- This is the turning shell of an external-rotor motor; it also carries a fan wheel.
- Datum: axis; z toward the closed end.
- Inside: four glued magnet segments, outer radius 34.45 mm, z -18 to 20. Twelve poles, up to 0.34 T at radius 29.2 mm; the cup closes their magnetic circuit.
- Outside: the wheel's steel ring, bore 72.00 mm, is pressed on from the closed end and must stop with its edge at z -14.
- Centre: a bush with a 14.9 mm neck is welded in, its flange against the inner face at z 39.
- Fixed parts: a flange at z -23, and fins up to z 31 between radius 14 and 26 mm.
- Cooling air must pass through from the open end.
- 2,600 rpm, 0.49 Nm, humid air, -25 to 50 °C.
- 50,000 a year.

Magnets and wheel both want a round steel shell, so the cup is deep-drawn from 2 mm DC01 and zinc plated. It is 73 mm outside and 62 mm deep. The 69 mm bore leaves 0.05 mm for glue.

Drawing alone will not hold a press fit, so the outside is skimmed to 72.08 mm, which grips the ring by 0.08 mm. The skim ends at z -14, and the step left there is the ring's stop. Above the seat the diameter falls to 71.9 mm, so the ring slides on freely at first.

That leaves a 1.45 mm wall for the flux. Half a pole is 7.6 mm, and 7.6 × 0.34 / 1.45 = 1.8 T at most, close to saturation but under it.

The rim stops 2 mm from the fixed flange, a slot of about 450 mm². Eight vents in the coned end open about 800 mm², so they do not throttle the air.

CAD program (build123d, mm):

```python
"""Rotor cup."""

from functools import cache
from math import radians, tan
from build123d import *

RING_R = 45
RING_BORE = 72
RING_END = -14
RING_TIGHT = 0.08
CUP_R, CUP_T, CUP_TOP, CUP_RIM, CUP_FLAT, CUP_CONE = 36.5, 2, 41, -21, 12, 15
CUP_SEAT = [(RING_BORE - 0.1, 35), (RING_BORE - 0.1, -1), (RING_BORE + RING_TIGHT, -2), (RING_BORE + RING_TIGHT, RING_END)]  # diameter and z, as far as the shoulder
VENTS, VENT_AT, VENT_L, VENT_W = 8, 21.5, 12.5, (5.5, 11)
BUSH_NECK = 15


def turned(*points, rounds=()):
    """A body of revolution about z; rounds are (corner, radius)."""
    with BuildPart() as body:
        with BuildSketch(Plane.XZ) as section:
            Polygon(*points, align=None)
            for corner, radius in rounds:
                fillet(section.vertices().sort_by_distance(points[corner])[0], radius)
        revolve(axis=Axis.Z)
    return body.part


def vent_corners(grow=0):
    return [(VENT_AT + u * (VENT_L / 2 + grow), v * (VENT_W[u > 0] / 2 + grow)) for u, v in ((-1, -1), (1, -1), (1, 1), (-1, 1))]


@cache
def cup_form(inset, low):
    """The cup's outside or inside, with a sunk rim for each vent."""
    r, top, slope = CUP_R - inset, CUP_TOP - inset, tan(radians(CUP_CONE))
    flat = CUP_FLAT - inset * slope / 2
    cone = Plane((VENT_AT, 0, CUP_TOP - (VENT_AT - CUP_FLAT) * slope), (1, 0, -slope), (slope, 0, 1))
    with BuildPart() as dimple:
        for height, grow in ((-1, 0.2), (0.2, 1.9)):
            with BuildSketch(cone.offset(height - inset)) as outline:
                Polygon(*[(u - VENT_AT, v) for u, v in vent_corners(grow + inset / 4)], align=None)
                fillet(outline.vertices(), 1.5 + grow)
        loft()
    with BuildPart() as form:
        add(turned((0, low), (r, low), (r, top - (r - flat) * slope), (flat, top), (0, top), rounds=[(2, 6.5 - inset)]))
        with PolarLocations(0, VENTS):
            add(dimple.part, mode=Mode.SUBTRACT)
    return form.part


with BuildPart() as cup:
    add(cup_form(0, CUP_RIM))
    add(cup_form(CUP_T, CUP_RIM - 1), mode=Mode.SUBTRACT)
    with BuildSketch() as holes:
        with PolarLocations(0, VENTS):
            Polygon(*vent_corners(), align=None)
        fillet(holes.vertices(), 1.5)
        Circle(BUSH_NECK / 2)
    extrude(amount=CUP_TOP, mode=Mode.SUBTRACT)
    add(turned(*[(d / 2, z) for d, z in CUP_SEAT], (RING_R, RING_END), (RING_R, CUP_TOP)), mode=Mode.SUBTRACT)

result = cup.part
```
